- Links a fine diamond tip to its load cell, and is the target of a capacitive ring gauge that reads depth. 40 a year.
- Datum: the gauge's upper face, on the common axis; mm, up positive.
- Load cell above: M3 stud pointing down, seat at 2.2 including a shim; the stud reaches 3.1 below the seat.
- Gauge: bore 5.7, from 0 down to −16. It reads a flat conducting face above it, at gaps of 0.2 to 0.8. The housing round that face has a 17 bore.
- Tip: M2 stud 3 long, shoulder 4.75 above its point. The point must stand at −27.75 when drawn back.
- Stroke: 0.5 downward.
- Load: 4.8 N along the axis, 1.8 N sideways at the point.
- Staff change tips; the cell must not feel that torque.

All features but a drilled cross hole are round and on one axis, so the holder is turned. Stainless 303 cuts cleanly, conducts for the gauge and needs no coating that could change the gap.

The length follows from the neighbours: from the cell's seat at 2.2 to the tip's shoulder at −23 is 25.2 mm. The stem is 4.7 mm thick and has 0.5 mm all round in the gauge's bore.

At the top it widens to a disc of 11 mm, 1.45 mm thick. The disc's underside is the target. It stands 0.75 mm above the gauge when drawn back and 0.25 mm at full stroke, inside the gauge's range.

Sideways load is small: 1.8 N × 30 mm = 54 N mm, about 6 MPa where the M3 thread hollows the stem.

A 1.2 mm cross hole lies 6 mm above the lower end, just under the gauge. A pin through it takes the torque when the tip is changed.

The part in CadQuery (millimetres):

```python
"""Nano holder. It is built up from its lower end at z = 0, which is 23 below the gauge's upper face.

The heights among the constants are the machine's; there the gauge's upper face is at 364 (SENSOR_Z)."""

import cadquery as cq

NANO_TRAVEL = 0.5
HEAD_Z = (369, 439.5)
HEAD_ARM = (-7, 424, 434, 10)
PIEZO = (50, 10, 19)
LEAF_T = 0.3
SHAFT = (8, 27)
SHAFT_TOP = HEAD_ARM[1] - PIEZO[2] - LEAF_T
SHAFT_LOW = SHAFT_TOP - SHAFT[1]
WASHER = (4.3, 9, 0.8)
SENSOR_T = 5
SENSOR_Z = HEAD_Z[0] - SENSOR_T
NANO_NOSE, NOSE_HOLE = (4.7, 341), (1.2, 347)
NANO_CELL_H = 10
NANO_CELL_STUD = 3.5
NANO_THREAD = 3
NANO_DISC = (11, SENSOR_Z + NANO_TRAVEL + 0.25)
GAP_SHIM = (3.2, 8, 0.4)
NANO_CELL_Z = SHAFT_LOW - LEAF_T - WASHER[2] - NANO_CELL_H
PITCH = {2: 0.4, 2.5: 0.45, 3: 0.5, 4: 0.7, 5: 0.8, 6: 1, 8: 1.25}


def turned(profile):
    """A profile of (radius, z), revolved about z."""
    return cq.Workplane("XZ").polyline(profile).close().revolve(360, (0, 0), (0, 1))


def threaded(body, face, d, depth):
    body = body.faces(face).workplane().hole(d, depth)
    return body.faces(face).workplane().hole(round(d - PITCH[d], 1), depth + 2 * PITCH[d])


(d, z0), r = NANO_NOSE, NANO_DISC[0] / 2
top, disc = NANO_CELL_Z - GAP_SHIM[2] - z0, NANO_DISC[1] - z0
holder = turned([(0, 0), (d / 2 - 0.3, 0), (d / 2, 0.3), (d / 2, disc), (r, disc), (r, top - 0.3), (r - 0.3, top), (0, top)])
holder = threaded(holder, "<Z", 2, NANO_THREAD + 0.6)
holder = threaded(holder, ">Z", 3, NANO_CELL_STUD + 1)
pin_hole = cq.Workplane("XZ", origin=(0, 0, NOSE_HOLE[1] - z0)).circle(NOSE_HOLE[0] / 2).extrude(d, both=True)
holder = holder.cut(pin_hole)  # a pin through it takes the torque off the cell when the tip is changed

result = holder
```
